- Holds one rear swivel castor of a warehouse robot above an opening in the chassis floor.
- Datum: top of the 10 mm steel floor plate. Its 128 mm hole is centred on the swivel axis.
- Castor: 88 mm square top plate, fixed by four M8 screws from below on a 66 × 66 mm pattern. Its upper face lies 65 mm above the datum. The wheel sweeps a radius of 59 mm below it.
- A sensor plate stands above on two M5 spacers, 30 mm apart lengthwise and centred on the swivel. Its underside is 83 mm above the datum; the spacers can be chosen to suit.
- Load: 1.8 kN at rest with the robot full; allow 3 kN for floor joints.
- Dry hall, dust.
- 600 a year.

The castor needs a stiff roof over the hole, with legs that its wheel can't touch. One strip of S235, bent into a U, gives both and welds straight to the floor plate. Three separate plates would add two welds right beside the load.

The strip is 10 mm thick and 96 mm wide. The legs stand 132 mm apart inside, so each is 66 mm from the swivel and nearly 7 mm clear of the wheel. An inside bend radius of 16 mm leaves 100 mm of flat roof for the 88 mm castor plate.

Taking 3 kN at mid-span between the legs' centres, 142 mm apart, the moment is 3,000 × 142 / 4 = 106 N m. The section modulus is 1,600 mm³, which gives 67 MPa, well below the yield of 235 MPa. The thickness also gives the M8 threads eight turns, so no nuts are needed where nobody could hold them. The roof's top is 75 mm above the floor plate, which leaves 8 mm for the sensor plate's spacers.

The part in build123d (millimetres):

```python
"""Castor bridge."""

import math
from build123d import *

PITCH = {3: 0.5, 4: 0.7, 5: 0.8, 6: 1, 8: 1.25, 10: 1.5, 12: 1.75}
DOWN = (0, 0, -1)
CUT = Mode.SUBTRACT
FLOOR_TOP = 30
CASTOR_H = 95
CASTOR_HOLES = 66
BRIDGE_T, BRIDGE_HALF, BRIDGE_W = 10, 76, 96
SCANNER_BRIDGE_HOLES = 30


def square_of(a, b=None, about=(0, 0)):
    return [(about[0] + i * a / 2, about[1] + j * (b or a) / 2) for i, j in ((-1, -1), (1, -1), (1, 1), (-1, 1))]


def pair_of(pitch, about=(0, 0)):
    return [(about[0] + i * pitch / 2, about[1]) for i in (-1, 1)]


def level(spots, z):
    return [(x, y, z) for x, y in spots]


def aim(at, way, x=None):
    """The place at a point whose z points that way."""
    return Plane(origin=at, z_dir=way, x_dir=x).location


def outline(points, r=0):
    """A face through corner points; a corner's third number, or else r, is its radius."""
    face = Face(Wire.make_polygon([(p[0], p[1], 0) for p in points]))
    for p in points:
        if radius := p[2] if len(p) > 2 else r:
            face = face.fillet_2d(radius, [min(face.vertices(), key=lambda v: math.hypot(v.X - p[0], v.Y - p[1]))])
    return face if face.normal_at().Z > 0 else -face


def rods(d, spots, way, length, mode=Mode.ADD):
    with Locations(*[aim(p, way) for p in spots]):
        Cylinder(d / 2, length, align=(Align.CENTER, Align.CENTER, Align.MIN), mode=mode)


def drill(d, spots, way, depth):
    rods(d, spots, way, depth, CUT)


def tap(m, spots, way, depth, blind=False):
    """Tapped holes; a blind one is drilled three pitches deeper than its thread."""
    drill(m, spots, way, depth)
    if blind:
        drill(round(m - PITCH[m] + 0.01, 1), spots, way, depth + 3 * PITCH[m])


def folded(points, t, r):
    """The section of a strip of thickness t that lies left of a line through the points, bent at inside radius r."""
    line = [Vector(*p) for p in points]
    ways = [(b - a).normalized() for a, b in zip(line, line[1:])]
    normals = [Vector(-w.Y, w.X) for w in ways]
    near, far = [(*points[0], 0)], [(*tuple(line[0] + normals[0] * t)[:2], 0)]
    for p, u, v, m, n in zip(line[1:], ways, ways[1:], normals, normals[1:]):
        left, q = u.cross(v).Z > 0, p + (m + n) * (t / (1 + m.dot(n)))
        near.append((p.X, p.Y, r + t * left))
        far.append((q.X, q.Y, r + t * (not left)))
    return outline([*near, (*points[-1], 0), (*tuple(line[-1] + normals[-1] * t)[:2], 0), *far[::-1]])


def strip(section, plane, span):
    """A section drawn on a plane, extruded between two distances from it."""
    extrude(plane.offset(span[0]) * section, span[1] - span[0], dir=plane.z_dir)


top = CASTOR_H + BRIDGE_T - FLOOR_TOP
with BuildPart() as part:
    strip(folded([(BRIDGE_HALF, 0), (BRIDGE_HALF, top), (-BRIDGE_HALF, top), (-BRIDGE_HALF, 0)], BRIDGE_T, 16), Plane.XZ, (-BRIDGE_W / 2, BRIDGE_W / 2))
    tap(8, level(square_of(CASTOR_HOLES), top), DOWN, BRIDGE_T)
    tap(5, level(pair_of(SCANNER_BRIDGE_HOLES), top), DOWN, BRIDGE_T)

result = part.part
```
